- Left half of the box round a toy cannon's air pump and gears. Positions are (back, up) in mm from the cannon's hinge; depth is from the seam.
- Right half: holds three 1.5 mm gear pins fast, at (10.3, 4), (18.4, -1) and (23.5, 7). They reach 7.5 deep into this half and must end up parallel.
- Pawl pin: 2 mm, at (7.4, -5).
- Motor: 20 across, 15 over its flats, which face sideways; 25 long, axis at height 4, shaft end at 0.3, facing back.
- Pump cylinder: 12.2 across, from 3.2 to 26 back, at height 21. Its spring pushes back with 7.4 N on a 10 mm flange at 46.8 to 48.05.
- Piston: slides 17 back in the cylinder. Its web is 12.1 wide, the rack under it 3.2.
- Nozzle: 7.9 across, ahead of the cylinder at height 21. It slides 8.7 back, with a stirrer for the water beads that lies 0.9 to 2.7 deep. A tappet in the right half, 4.5 from the seam, moves it.
- Feed tee, which brings the beads: from -32.8 to -12.25 back, at height 21, 12 wide.
- Turret's screw, which holds the case in the cannon's shell: 2.3 mm, from outside at (-21, 21.3), into a boss whose face is 11.6 deep.
- Gear load on one pin: 13 N in use, 22 N in a jam.
- The cannon's shell leaves 8.0 of depth beside motor and gears.
- Water drips from above the motor.
- 200,000 a year.

Depth rules this half. The shell leaves 8.0 mm, so the case is 7.5 deep there, with a 1.3 mm wall. The motor's flats also reach 7.5, so the wall opens in a window there and the flat lies flush.

Moulded ABS gives saddles for motor and cylinder, a slot for the spring's flange and all pin holes in one piece, set to each other by the tool. All of it draws from the seam.

Two dowels, 3 mm long and with 0.2 mm of play, lead the halves together. The gear pins enter only over the last 1.3 mm, through small cones, and with 0.1 mm of play they do the final locating. Behind its cone a hole is 0.9 mm long, and the 0.15 mm chamfer on the pin's end leaves 0.75 mm of that to bear. If this wall took all 22 N, a pin would press on it with 22 / (1.5 x 0.75) = 20 MPa, which ABS bears.

A shelf over the rear half of the motor runs on across the seam and sheds the drips. Over the front half, ahead of -10.9, a plain butt joint between the roof's two halves would let drips seep through onto the motor. So the roof there has a lip 0.5 mm thick that reaches 1.5 mm past the seam, level with its top, and runs back under the upright wall at -12.2 into the shelf. The right half's designer is asked for a step to take it, 1.6 mm in from the seam and 0.65 mm down from the roof's top, which runs on under the upright wall as a slot 0.75 mm high. That leaves the lip 0.1 mm above and below, as the dowels let the halves sit 0.1 mm off until the gear pins enter. A line of the gears' grease goes into the step, as water creeps through a dry joint. Four lugs take screws from this side.

The model, in build123d:

```python
"""Case left."""

from math import acos, atan2, cos, degrees, hypot, radians, sin, tan
from build123d import *

WALL, DRAFT, PIN_DRAFT = 1.2, 1, 0.6
ROOT = WALL / 2
RIB_ROOT = WALL / 3
PILOT = 1.8
BOSS = 5
SMALL_PILOT = 1.6
SMALL_CLEAR = 2.2
BORE_W = 21
CASE_SCREW = (-21, 21.3)
MODULE = 0.5
MOTOR_D = 20
MOTOR_LENGTH = 25
MOTOR_NOSE = 6
MOTOR_TAIL = 10
GEAR_PIN, PIN_PLAY = (1.5, 15), 0.1  # ISO 2338: the pins stand still, and the gears run on them in grease
GATE_WELL = 0.5  # a face that lies over a gate's vestige is sunk so deep
CASE_X, CASE_WALL, CASE_BOSS_X, CASE_FRONT, CASE_REAR, MOTOR_ROOF = 7.5, 1.3, 11.6, -12.2, 49.4, 15.25
CASE_LUGS, CASE_DOWELS, DOWEL, CASE_EAR = [(-9, -9.45), (29.2, -4.8), (40, 30.5), (7, 30.5)], [(-18, -9.2), (24, 30.2)], (1.6, 3), (17.6, 25)
DOWEL_PLAY = 0.2  # the dowels lead the halves together, and the three gear pins set them to each other
FIRE_U = 0.3
FIRE_W = 4
SMALL_TEETH = 8
COMPOUND_TEETH = 30
WHEEL_TEETH = 30
CROWN_AT = (10.3, FIRE_W)
SECTOR_AT = (23.5, 7)
PAWL_AT = (7.4, -5)
RACK_U = 21.4
RACK_X = 1.6
STROKE = 17
CAM_R = 4.7
TAPPET_X = -4.5
TAPPET_W = (14, 16.3)
TAPPET_END = 26.1
TAPPET_TRAVEL = 8.7
CYLINDER_D = 12.2
CYLINDER_U = (3.2, 26)
PISTON_U = (5.5, 28.4)
PISTON_D = 9.5
GUIDE_U = 46.8
NOZZLE_D = 7.9
FEED_U = -17.6
TEE_FRONT = -32.8
INNER_BARREL_D = 9
MAIN_SPRING = dict(wire=0.6, outer=7, active_coils=16, free_length=48, fitted_length=GUIDE_U - PISTON_U[0] - 4.2)
PAWL_SPRING = dict(wire=0.3, r=1.85, turns=3.5, leg=4.8, free=-35)
LEG_GROOVE = 1
STIRRER_X = (0.9, 2.7)
STIRRER = [(-12.1, 23.4), (-12.1, 28.6), (-13.2, 30), (-17.5, 41, 0.5), (-15.3, 41, 0.5), (-10.4, 30), (-8.8, 26.2), (-8.8, 23.4)]


def side(x):
    """The sketch plane (y, z); it extrudes toward +x."""
    return Plane.YZ.offset(x)


def lean(height, draft=DRAFT):
    return abs(height) * tan(radians(draft))


def polar(r, angle, centre=(0, 0)):
    return centre[0] + r * cos(radians(angle)), centre[1] + r * sin(radians(angle))


def rect(a0, a1, b0, b1, r=0):
    return [(a0, b0, r), (a1, b0, r), (a1, b1, r), (a0, b1, r)]


def corners(outline):
    """For each corner (a, b, radius): its point, the ways in and out, and its radius."""
    points = [Vector(*p[:2]) for p in outline]
    return [(p, (p - points[k - 1]).normalized(), (points[(k + 1) % len(points)] - p).normalized(), (*outline[k], 0)[2]) for k, p in enumerate(points)]


def inset(outline, by):
    """The outline moved inward all round."""
    hand = 1 if sum(p[0] * q[1] - p[1] * q[0] for p, q in zip(outline, outline[1:] + outline[:1])) > 0 else -1
    moved = []
    for p, a, b, r in corners(outline):
        q = p + Vector(-a.Y - b.Y, a.X + b.X) * (hand * by / (1 + a.dot(b)))
        moved.append((q.X, q.Y, r and max(r - by * (1 if a.cross(b).Z * hand > 0 else -1), 0.2)))
    return moved


def loop(plane, outline):
    """The closed wire of an outline, with its corners rounded."""
    ends, edges = [], []
    for p, a, b, r in corners(outline):
        half = acos(max(min(a.dot(b), 1), -1)) / 2
        ends.append((p - a * r * tan(half), p + (b - a).normalized() * r * (1 / cos(half) - 1), p + b * r * tan(half)) if r else (p, None, p))
    for (start, middle, end), following in zip(ends, ends[1:] + ends[:1]):
        edges += [Edge.make_three_point_arc(start, middle, end)] if middle is not None else []
        edges.append(Edge.make_line(end, following[0]))
    return plane * Wire(edges)


def prism(plane, outline, height, draft=DRAFT):
    """An outline extruded; with draft it narrows away from its plane."""
    if not draft:
        return Solid.extrude(Face(loop(plane, outline)), plane.z_dir * height)
    return Solid.make_loft([loop(plane, outline), loop(plane.offset(height), inset(outline, lean(height, draft)))], ruled=True)


def cone(plane, at, d, height, draft=DRAFT):
    """A circle extruded, likewise."""
    base = Plane(plane.from_local_coords(at[:2]), plane.x_dir, plane.z_dir * (1 if height > 0 else -1))
    return Solid.make_cone(d / 2, d / 2 - lean(height, draft), abs(height), base) if draft else Solid.make_cylinder(d / 2, abs(height), base)


def spun(profile, axis=Plane.XY):
    """An outline (radius, height) revolved about the plane's normal."""
    return Solid.revolve(Face(loop(Plane(axis.origin, axis.x_dir, -axis.y_dir), profile)), 360, Axis(axis.origin, axis.z_dir))


def pad(plane, outline, height, draft=DRAFT):
    add(prism(plane, outline, height, draft))


def pocket(plane, outline, depth, draft=DRAFT):
    add(prism(plane, outline, depth, draft), mode=Mode.SUBTRACT)


def bosses(plane, spots, d, height, draft=DRAFT):
    add([cone(plane, at, d, height, draft) for at in spots])


def holes(plane, spots, d, depth, draft=0):
    add([cone(plane, at, d, depth, draft) for at in spots], mode=Mode.SUBTRACT)


def remove(*shapes):
    add(list(shapes), mode=Mode.SUBTRACT)


def inside_corners(part, plane, upright=False):
    """The sharp inside corners in a sketch plane, between faces that have room for a radius; with upright, also those that rise from them."""
    sides, lies = {}, lambda edge, t: abs(plane.to_local_coords(edge @ t).Z) < 0.07
    for face in part.faces():
        for edge in face.edges():
            if lies(edge, 0) and lies(edge, 0.5) or upright and (lies(edge, 0) or lies(edge, 1)):
                normal = face.normal_at(edge @ 0.5)
                inward = normal.cross(edge % 0.5)
                sides.setdefault(edge, []).append((normal, inward, face.distance_to(edge @ 0.5 + inward * 1.5 * ROOT) < 0.2))
    return [edge for edge, faces in sides.items() if len(faces) == 2 and faces[0][1].dot(faces[1][0]) > 0.75 and faces[0][2] and faces[1][2]]


def compound_place():
    """Where the compound gear meshes with both the crown gear's pinion and the sector gear's wheel; under load the pins' play opens both meshes."""
    a, b = (MODULE * (SMALL_TEETH + teeth) / 2 - 0.02 for teeth in (COMPOUND_TEETH, WHEEL_TEETH))
    du, dw = SECTOR_AT[0] - CROWN_AT[0], SECTOR_AT[1] - CROWN_AT[1]
    return polar(a, degrees(atan2(dw, du) - acos((a * a + du * du + dw * dw - b * b) / (2 * a * hypot(du, dw)))), CROWN_AT)


COMPOUND_AT, ROOM_X = compound_place(), CASE_X - CASE_WALL
COMPOUND_GATE = 3


def case_forms(wall=0):
    """The case's outer forms on the left of its seam, or the rooms so far inside them."""
    outlines = [[(CASE_FRONT, 28.5), (CASE_REAR, 28.5), (CASE_REAR, 11.7), (33.95, 11.7), (33.95, 5), (20, -4), (12, -9), (0.3, -9), (0.3, -7.5), (-22, -7.5), (-22, -2.4), (-26.2, -2.4), (-26.2, MOTOR_ROOF), (CASE_FRONT, MOTOR_ROOF)]]
    plane, depth = side(-wall), CASE_X
    return [prism(plane, inset(outline, wall), depth, 0.6) for outline in outlines] + [cone(plane, at, 2 * (r - wall), depth, 0.6) for at, r in ((SECTOR_AT, 10.4), (COMPOUND_AT, 9.45))]


def case_ear():
    return rect(TEE_FRONT - 1.3, CASE_FRONT + 0.6, *CASE_EAR)


def case_openings(s):
    """Open at the seam: the rack's way, a drain, and on the left the stirrer's slot; each with its depth."""
    rack, drain = rect(SECTOR_AT[0] + 8, RACK_U + STROKE + 1.3, 11, 13.5), rect(COMPOUND_AT[0] + 1, COMPOUND_AT[0] + 4.5, -12, -8)
    return [(rack, RACK_X + 0.25), (drain, 1.5), *[(rect(CASE_FRONT - 1, STIRRER[-1][0] + TAPPET_TRAVEL + 0.2, BORE_W + 1, 30), STIRRER_X[1] + 0.2)] * (s > 0)]


def fork_window():
    return rect(SECTOR_AT[0] + 7.2, TAPPET_END + TAPPET_TRAVEL + 0.3, SECTOR_AT[1] - CAM_R - 0.5, 13.3)


s = 1

rib = lambda u0, u1, w0, w1, x: prism(side(ROOM_X + 0.1), rect(u0, u1, w0, w1), x - ROOM_X - 0.1, 0.6)
saddle = lambda u0, u1, d, w: Solid.make_cylinder(d / 2, u1 - u0, Plane((0, u0, w), z_dir=(0, 1, 0)))
low, motor_end, lug, pins = TAPPET_W[1] + 0.1, FIRE_U - MOTOR_LENGTH, 1.4 if s > 0 else 6.4, [CROWN_AT, SECTOR_AT, COMPOUND_AT]
with BuildPart() as half:
    add(case_forms())
    bosses(side(0), CASE_LUGS, 4.2, lug, 0.6)
    add([prism(side(0), rect(u - 2, u + 2, min(w, w + way), max(w, w + way)), lug, 0.6) for (u, w), way in zip(CASE_LUGS, (2.6, 3.4, -2.6, -2.6))])
    add([prism(side(0), rect(u - 1.9, u + 1.9, w - 2.1, w + 2.1, 0.6), min(lug, DOWEL[1] + 0.4), 0.6) for u, w in CASE_DOWELS])
    # An ear flanks the feed tee, stops it in front, and takes the turret's screw
    pad(side(ROOM_X), case_ear(), CASE_WALL, 0.6)
    add(rib(TEE_FRONT - 1.25, TEE_FRONT - 0.05, CASE_EAR[0] + 0.1, CASE_EAR[1] - 0.1, INNER_BARREL_D / 2 + 0.1))
    bosses(side(CASE_X), [CASE_SCREW], BOSS, CASE_BOSS_X - CASE_X)
    remove(*case_forms(CASE_WALL))
    for x in (ROOM_X, CASE_X):
        fillet(inside_corners(half.part, side(x)), RIB_ROOT)
    # The motor: a wall for its nose, a window for its flat, a saddle for its tail
    add(rib(FIRE_U + 0.1, FIRE_U + 1.4, -7, 12.4, 0))
    pocket(side(CASE_X), rect(motor_end - 0.1, FIRE_U + 0.1, FIRE_W - 8, FIRE_W + 8), -2, 0)
    remove(saddle(motor_end - 0.1, FIRE_U + 0.1, MOTOR_D + 0.2, FIRE_W), saddle(0, 2, MOTOR_NOSE + 0.1, FIRE_W), saddle(motor_end - 3, motor_end, MOTOR_TAIL + 0.1, FIRE_W))
    # Seats of cylinder and spring guide, and the piston's rails
    u0, u1 = CYLINDER_U
    add([rib(u0 - 1.3, u0 - 0.05, 26.3 if s < 0 else low - 1, 27.6, 0), *(rib(u, u + 1.2, low, 27.6, 0) for u in (u0 + 2, u1 - 3.5)), rib(GUIDE_U - 1.3, CASE_REAR - 1, 16.8, 27.6, 0)])
    add([rib(u1 + 0.05, GUIDE_U - 1, BORE_W + w, BORE_W + w + 1, PISTON_D / 2 + 0.25) for w in (0.75, -1.75)])
    remove(saddle(u0 - 0.05, u1 + 0.05, CYLINDER_D + 0.06, BORE_W), saddle(u0 - 2, u0, 9, BORE_W), saddle(CASE_FRONT - 1, CASE_FRONT + 2, NOZZLE_D + 0.3, BORE_W))
    remove(saddle(GUIDE_U - 2, GUIDE_U, MAIN_SPRING["outer"] + 0.3, BORE_W), prism(side(0), rect(GUIDE_U - 0.1, CASE_REAR - CASE_WALL + 0.03, BORE_W - 5.1, BORE_W + 5.1), 5.1, PIN_DRAFT))
    remove(*[prism(side(0), outline, depth, 0.6) for outline, depth in case_openings(s)])
    if s < 0:  # the tappet's rails and the window for its fork, the compound gear's boss, tight holes for the pins
        add([rib(CASE_FRONT + 1, SECTOR_AT[0] - 3.5, TAPPET_W[0] - 1.1, TAPPET_W[0] - 0.1, 5), rib(u1 + 0.05, GUIDE_U - 1, low + 0.05, low + 1.25, -TAPPET_X)])
        pocket(side(CASE_X), fork_window(), -TAPPET_X - 0.2 - CASE_X, 0.6)
        bosses(side(ROOM_X + 0.1), [COMPOUND_AT], 3.9, -ROOM_X - 1.5, 0.6)
        holes(side(CASE_X), pins, GEAR_PIN[0] - 0.02, -2)
        holes(side(CASE_X - 2), [COMPOUND_AT], GEAR_PIN[0] + 0.03, -8, -PIN_DRAFT)
        holes(side(CASE_X), [PAWL_AT], 2.15, -2)
        holes(side(0), CASE_DOWELS, DOWEL[0] + DOWEL_PLAY, DOWEL[1] + 0.4, PIN_DRAFT)
        holes(side(0), CASE_DOWELS, DOWEL[0] + DOWEL_PLAY + 0.5, 0.3, 45)
    else:  # a shelf keeps drips off the motor's rear half and the tappet to its wall; the dowels enter before the pins find their lead-ins
        add([rib(u, FIRE_U + 1.4, MOTOR_ROOF - 1.15, MOTOR_ROOF + 0.1, x) for u, x in ((CASE_FRONT + 1, 0), (CASE_FRONT + CASE_WALL + 0.02, TAPPET_X + 0.05))])
        pad(side(0.1), rect(motor_end - 1.4, CASE_FRONT + CASE_WALL + 0.5, MOTOR_ROOF - 0.55, MOTOR_ROOF - 0.02), -1.6, 0.6)  # a lip covers the roof's seam over the front half, and enters a step in the right half
        add([spun([(0, 0.1), (DOWEL[0] / 2, 0.1), (DOWEL[0] / 2 - 0.03, 0.4 - DOWEL[1]), (DOWEL[0] / 2 - 0.3, -DOWEL[1]), (0, -DOWEL[1])], Plane.YZ).moved(Location((0, *at))) for at in CASE_DOWELS])
        for spots, d in ((pins, GEAR_PIN[0] + PIN_PLAY), ([PAWL_AT], 2.15)):
            holes(side(CASE_X), spots, d, -2)
            holes(side(ROOM_X), spots, d + 0.8, 0.4, 45)
        groove = [(COMPOUND_GATE + r, ROOM_X + x) for r, x in ((-1.3, 0), (1.3, 0), (1, GATE_WELL), (-1, GATE_WELL))]
        remove(spun(groove, Plane.YZ).moved(Location((0, *COMPOUND_AT))))  # the compound gear's gate runs in it
        holes(side(ROOM_X), [(FEED_U - 0.5, BORE_W + 0.4)], 3.6, GATE_WELL, 20)  # beside the feed tee's gate
    u, w = PAWL_AT[0] - 2.8, PAWL_AT[1] - PAWL_SPRING["r"] - PAWL_SPRING["wire"] / 2 + 0.1  # the seat of the pawl spring's leg, and one side of its groove
    add([rib(FIRE_U + 1, u, -8, w, 0), rib(u - WALL, u, w - 0.5, w + 1, LEG_GROOVE if s < 0 else 0)])
    holes(side(0), CASE_LUGS, SMALL_CLEAR if s > 0 else SMALL_PILOT, 5.5, PIN_DRAFT)
    holes(side(CASE_BOSS_X), [CASE_SCREW], PILOT, ROOM_X - CASE_BOSS_X)
    if s < 0:
        mirror(about=Plane.YZ, mode=Mode.REPLACE)

result = half.part
```
